Small servo motors drive a robot's wrist through HTD 5M toothed belts, 9 mm wide, and one pulley design serves all the 24-tooth places: five in each robot, 1,500 a year. It sits on a 12 mm shaft end that stands 14.5 mm out of a shoulder and has an M5 thread in its end. A key 4 mm wide and 10 mm long stands 1.5 mm proud. Measured from the shoulder, the belt's middle runs at 9.75 mm, and a separate 43 mm disc under the M5 screw guides the belt's outer edge. Peak torque is about 2 N·m, at up to 5,330 rpm, in a closed dry housing.

Two newton-metres is little: on the 19.1 mm pitch radius it is a belt pull of 105 N, and 333 N on the key. Aluminium 6061 carries that and keeps the inertia at the motor low. Hard anodising gives the teeth a skin that the belt doesn't wear.

The pulley is turned, its keyway broached, and the 24 grooves milled. Only the inner belt flange, 43 mm across and 1.5 mm thick, is part of it. The grooves run square up to it, where a disc cutter or hob would cut into the flange. So a 3 mm end mill, parallel to the pulley's axis, cuts them from the open outer end, and the loose disc closes that end afterwards.

Teeth run from 4.5 to 15 mm, centred on the belt and 1.5 mm wider than it. Grooves are 3.2 mm wide and 2.1 mm deep, with 0.5 mm tip radii that clear the root of the belt's teeth.

The total length of 15 mm is half a millimetre more than the shaft, so the end screw clamps the pulley against the shoulder.

The part in FreeCAD (millimetres):

```python
"""Pulley."""

import math

import FreeCAD as App
import Part
from FreeCAD import Vector

KEY_PLAY = 0.3
SHAFT = 12
KEY = (4, 1.5)  # width, how far it stands out

BELT_PITCH = 5
PITCH_LINE = 0.57
PULLEY_TEETH = 24
GROOVE_WIDE, GROOVE_DEEP, GROOVE_TIP = 3.2, 2.1, 0.5  # for ISO 13050 H5M belts; the tips' radius clears the root of the belt's tooth
PULLEY_HUB, PULLEY_RIM, PULLEY_FLANGE, PULLEY_LONG = 3, 1.5, 43, 15
TEETH_START = PULLEY_HUB + PULLEY_RIM


def polar(r, angle):
    return Vector(r * math.cos(math.radians(angle)), r * math.sin(math.radians(angle)), 0)


def keyway(a, b):
    """The keyway of a hub on the motor's shaft, toward +x."""
    return Part.makeBox(SHAFT / 2 + KEY[1] + KEY_PLAY, KEY[0], b - a, Vector(0, -KEY[0] / 2, a))


def pulley_radius(teeth):
    return teeth * BELT_PITCH / (2 * math.pi) - PITCH_LINE


def groove_centres(teeth):
    """Of the groove on +x: the centres of its round floor and of the rounded tips on both sides, which run into the floor and the rim."""
    r = pulley_radius(teeth)
    floor, tip, apart = r - GROOVE_DEEP + GROOVE_WIDE / 2, r - GROOVE_TIP, GROOVE_WIDE / 2 + GROOVE_TIP
    angle = math.degrees(math.acos((floor ** 2 + tip ** 2 - apart ** 2) / (2 * floor * tip)))
    return Vector(floor, 0, 0), [polar(tip, s * angle) for s in (-1, 1)]


def groove_line(teeth):
    """Points of the three arcs of that groove: tip, floor and tip."""
    floor, tips = groove_centres(teeth)
    sides = []
    for tip in tips:
        outward = Vector(tip).normalize()
        inward = (floor - tip).normalize()
        middle = (outward + inward).normalize()
        sides.append([tip + toward * GROOVE_TIP for toward in (outward, middle, inward)])
    right, left = sides
    return [right, [right[2], floor - Vector(GROOVE_WIDE / 2, 0, 0), left[2]], left[::-1]]


def toothed_rim(teeth, a, b):
    """A solid disc with the belt's grooves around it."""
    arcs = groove_line(teeth)
    start, end = arcs[0][0], arcs[-1][-1]
    pitch = 360 / teeth
    next_start = App.Rotation(Vector(0, 0, 1), pitch).multVec(start)
    arcs.append([end, polar(pulley_radius(teeth), pitch / 2), next_start])
    edges = []
    for k in range(teeth):
        turn = App.Rotation(Vector(0, 0, 1), pitch * k)
        for arc in arcs:
            edges.append(Part.Arc(*[turn.multVec(p) for p in arc]).toShape())
    face = Part.Face(Part.Wire(edges))
    return face.extrude(Vector(0, 0, b - a)).translated(Vector(0, 0, a))


def make_pulley():
    hub = Part.makeCylinder(11, PULLEY_HUB)
    flange = Part.makeCylinder(PULLEY_FLANGE / 2, PULLEY_RIM, Vector(0, 0, PULLEY_HUB))
    rim = toothed_rim(PULLEY_TEETH, TEETH_START, PULLEY_LONG)
    pulley = hub.multiFuse([flange, rim]).removeSplitter()

    # bore with its lead-in chamfer
    profile = Part.makePolygon([
        Vector(0, 0, 0),
        Vector(SHAFT / 2 + 0.3, 0, 0),
        Vector(SHAFT / 2, 0, 0.3),
        Vector(SHAFT / 2, 0, PULLEY_LONG),
        Vector(0, 0, PULLEY_LONG),
        Vector(0, 0, 0),
    ])
    bore = Part.Face(profile).revolve(Vector(0, 0, 0), Vector(0, 0, 1), 360)
    return pulley.cut(bore).cut(keyway(0, PULLEY_LONG)).removeSplitter()


result = make_pulley()
Part.show(result)
```
